A switchgear cabinet carries its inner frame on eight bolted ties, and at each one this part fills the gap between a steel lug on the frame and a rail on the cabinet wall: 8 mm nominal, anywhere from 4 to 12 mm as welded. The lug is 40 mm high and ends 20 mm beyond the middle of its 22 mm hole; the M12 class 8.8 bolt through it may sit up to 5 mm off centre in any direction. While a crane lifts the cabinet, friction at each tie must hold 1.6 kN along the faces, later in damp outdoor air; 1,200 are needed a year.

The part only has to be flat, stiff and the right thickness, so it is cut from mild steel plate, tumbled and zinc plated. The nominal piece is 8 mm; other gaps get the same outline from other plate, in one layer, so that no loose stack slips.

The outline is 36 x 40 mm with 4 mm corners. The 13.5 mm hole keeps the shim with the bolt, not with the lug. With the bolt 5 mm off centre, the far edge of the lug's hole is 16 mm from it. The shim reaches 18 mm, or 17.25 mm after its own play, so it still covers the hole all round.

An M12 bolt tightened to about 40 kN grips with 40 x 0.12 = 4.8 kN, three times the load. Even off centre, at least 800 mm² bear on the lug, so that preload presses with 50 MPa at most, which mild steel takes easily.

The model, in OpenSCAD:

```openscad
// Tie shim. It is picked from plate of 4 to 12 to suit the gap.

$fn = 96;

CLEAR = 13.5;  // clearance hole for the M12 thread
HALF = 1016;  // half the footprint, both ways
WALL_DEPTH = 59;
INSIDE_Y = HALF - WALL_DEPTH;
POST = [76, 50];
POST_Y = 924;
POST_BACK = POST_Y + POST[1] / 2;
TIE_LUG = [45, 10, 40];
TIE_GAP = INSIDE_Y - POST_BACK;
CORNER_R = 4;
eps = 0.01;

module rectangle_rounded(size, r) {
    offset(r = r)
        square([size[0] - 2 * r, size[1] - 2 * r], center = true);
}

difference() {
    linear_extrude(height = TIE_GAP)
        rectangle_rounded([TIE_LUG[2] - 4, TIE_LUG[2]], CORNER_R);
    translate([0, 0, -eps])
        cylinder(d = CLEAR, h = TIE_GAP + 2 * eps);
}
```
